- Holds the outer ring of a robot joint's output bearing against its gear case. Datum: the case's end face, z outward.
- Case: 85 mm across, with a spigot 65 mm wide and 1.5 high.
- Bearing: 40 x 65 x 10 mm crossed roller, from z = 1.5 to 11.5. Its outer ring must not creep.
- A flange 56 mm across turns with the inner ring and passes out through the middle.
- Sixteen M4 screws of class 10.9 on a 75 mm circle clamp cap, case and gear together. Their threads start at z = −35.5 and need 7 mm of screw.
- Room: a bore of 87 mm, with its floor at z = 16.5, turns round the part.
- About 44 N m of tilt at rest; 170 N m peak joint torque.
- Indoors, greased; 100 a year.

The bearing needs a true bore and a square shoulder, so the cap is turned from 6061-T6, then drilled and counterbored.

The bore is 65.03 mm. It fits over the case's spigot, which centres it, and leaves a thin gap for retaining compound on the bearing's ring. The bore is 11.5 mm deep, spigot plus bearing, so the ring is shut in between case and lip. The lip is 3 mm thick and open to 58 mm, 1 mm clear of the turning flange. The cap is 14.5 mm high and 85 mm across, 2 mm short of the room's floor.

M4 × 50 screws put their heads at z = 7.5. The 8 mm counterbores fill most of the ring: only 1 mm is left to the bore and to the outside, so a larger head wouldn't fit. At 5.8 kN each, the screws hold 16 × 5,800 × 0.15 × 0.0375 = 522 N m by friction, three times the peak.

The model, in OpenSCAD:

```openscad
// Elbow bearing cap. z = 0 is the seam between the arm's links; the case's end face lies at z = 24.5.

$fn = 192;
eps = 0.01;

CLEAR = 4.5;      // M4
COUNTERBORE = 8;
CLOSE_GAP = 0.03;

spline_d = 85;
spline_pcd = 75;
spline_length = 50;
race_h = 10;
out_h = 46;

FLEX_H = 34;
SPLINE_THREAD = 7;
ROLLER_D = 65;
ROLLER_SHOULDER = 58;
ROLLER_LIP = 3;
OUTPUT_T = 10;
SPLINE_SCREWS = 16;  // they pass the output torque by friction
PILOT_H = 1.5;

z_race = out_h - OUTPUT_T;
z_hat = z_race - race_h;
z_split = z_hat - PILOT_H;
z_cup = z_hat - ROLLER_LIP;
z_face = z_cup - FLEX_H;
z_spline_head = z_face + spline_length - SPLINE_THREAD;

bore = ROLLER_D + CLOSE_GAP;
front = z_race + ROLLER_LIP;

bearing_cap_profile = [
    [bore, z_split, 0.3],
    [spline_d, z_split, 0.3],
    [spline_d, front, 0.3],
    [ROLLER_SHOULDER, front, 0.3],
    [ROLLER_SHOULDER, z_race, 0.3],
    [bore, z_race]
];

function toward(p, q, distance) = p + (q - p) / norm(q - p) * distance;

// (diameter, z) corners as (radius, z) points; a third value breaks that corner.
function chamfered(profile) =
    let (n = len(profile), points = [for (p = profile) [p[0] / 2, p[1]]])
    [for (k = [0 : n - 1])
        let (near = [points[(k + n - 1) % n], points[(k + 1) % n]])
        each len(profile[k]) > 2
            ? [for (q = near) toward(points[k], q, profile[k][2])]
            : [points[k]]];

// Revolves a half section about the z axis.
module turned(profile) {
    rotate_extrude() polygon(chamfered(profile));
}

module spline_holes(d, low, high) {
    for (k = [0 : SPLINE_SCREWS - 1])
        rotate([0, 0, 360 * k / SPLINE_SCREWS])
            translate([spline_pcd / 2, 0, low])
                cylinder(d = d, h = high - low);
}

difference() {
    turned(bearing_cap_profile);
    spline_holes(CLEAR, z_split - eps, z_spline_head + eps);
    spline_holes(COUNTERBORE, z_spline_head, front + eps);
}
```
